What touches the wafer on our robot's paddle is a small suction pad, and it may neither scratch the wafer's back nor charge it. Two per machine, so forty a year.

The pad is glued with conductive epoxy to the paddle's flat aluminium top, which is bare under the pad and anodised around it. Along the paddle, from the wrist's axis, the vacuum port (2 mm) is at 97 on the centreline, and the edge of a fork-shaped cut-out begins at 113. Wafers of 150 and 200 mm are centred at 148, so the smaller one starts at 73. Two sensor heads further out stand 0.4 above the paddle, and the wafer should lie flat on all three.

Vacuum is -70 kPa. The heaviest wafer weighs 53 g and must stay put while the arm swings, so I'd like at least 25 N of grip. Don't let the suction dimple it: no unsupported span wider than 8 mm. Cleanroom, 18 to 26 °C.

Grip needs area, but a wide-open pocket would let the wafer sag. The pocket is therefore a comb: one 42 x 5 slot across the pad, joined by five 16 x 5 slots along it. No slot is wider than 5, the corners where two cross are 7.1 apart, and lands between them carry the wafer. Together they open about 470 mm², which at 70 kPa pulls 33 N against a weight of 0.5 N.

The material is ESD-grade PEEK, which is softer than silicon and leads charge through the conductive epoxy into the bare aluminium below. The pad is milled from 0.4 film held on tape. That thickness brings it level with the sensor heads. The slots go right through, so the paddle itself is the pocket's floor and the port opens into the cross slot.

A land at least 2 wide seals all round. The pad reaches from 85 to 112 and is 50 wide, which keeps it under both wafer sizes. In the middle its front steps back to 107, 6 short of the fork.

CAD program (OpenSCAD, mm):

```openscad
// Vacuum pad. The land that seals on the wafer's back, round a comb-shaped pocket.
// The origin is on the paddle's top, at the vacuum port, 97 from the wrist's axis.

$fn = 96;

PAD_T = 0.4;
PAD_X = 97;
PAD_HALF = [[85, 8, 12], [93, 25, 5], [112, 25, 4.5], [112, 15, 3], [107, 12, 3]];  // x from the wrist's axis, y, corner radius
COMB_BACK = [42, 5];
COMB_TOOTH = [16, 5];
COMB_TEETH = [[-0.5, -10], [-0.5, 0], [-0.5, 10], [4.5, -20], [4.5, 20]];

// A whole outline from one half, mirrored in y.
function symmetric(half) =
    concat(half, [for (i = [len(half) - 1:-1:0]) [half[i][0], -half[i][1], half[i][2]]]);

function xy(c) = [c[0], c[1]];
function unit(v) = v / norm(v);

// The arc of radius r that rounds corner p between its neighbours a and b.
function corner_arc(a, p, b, r) =
    let (
        u = unit(a - p),
        v = unit(b - p),
        half_angle = acos(u * v) / 2,
        centre = p + unit(u + v) * r / sin(half_angle),
        start = p + u * r / tan(half_angle) - centre,
        from = atan2(start[1], start[0]),
        turn = sign(cross(-u, v)) * (180 - 2 * half_angle),
        steps = ceil($fn * abs(turn) / 360)
    )
    [for (i = [0:steps]) let (t = from + turn * i / steps) centre + r * [cos(t), sin(t)]];

// A polygon through corners [x, y, radius].
module outline(corners) {
    n = len(corners);
    polygon([
        for (i = [0:n - 1])
            each corner_arc(xy(corners[(i + n - 1) % n]), xy(corners[i]),
                            xy(corners[(i + 1) % n]), corners[i][2])
    ]);
}

// A round-ended slot along x, size = [overall length, width].
module slot(size) {
    hull()
        for (side = [-1, 1])
            translate([side * (size[0] - size[1]) / 2, 0])
                circle(d = size[1]);
}

linear_extrude(PAD_T)
    difference() {
        translate([-PAD_X, 0])
            outline(symmetric(PAD_HALF));
        rotate(90)
            slot(COMB_BACK);
        for (p = COMB_TEETH)
            translate(p)
                slot(COMB_TOOTH);
    }
```
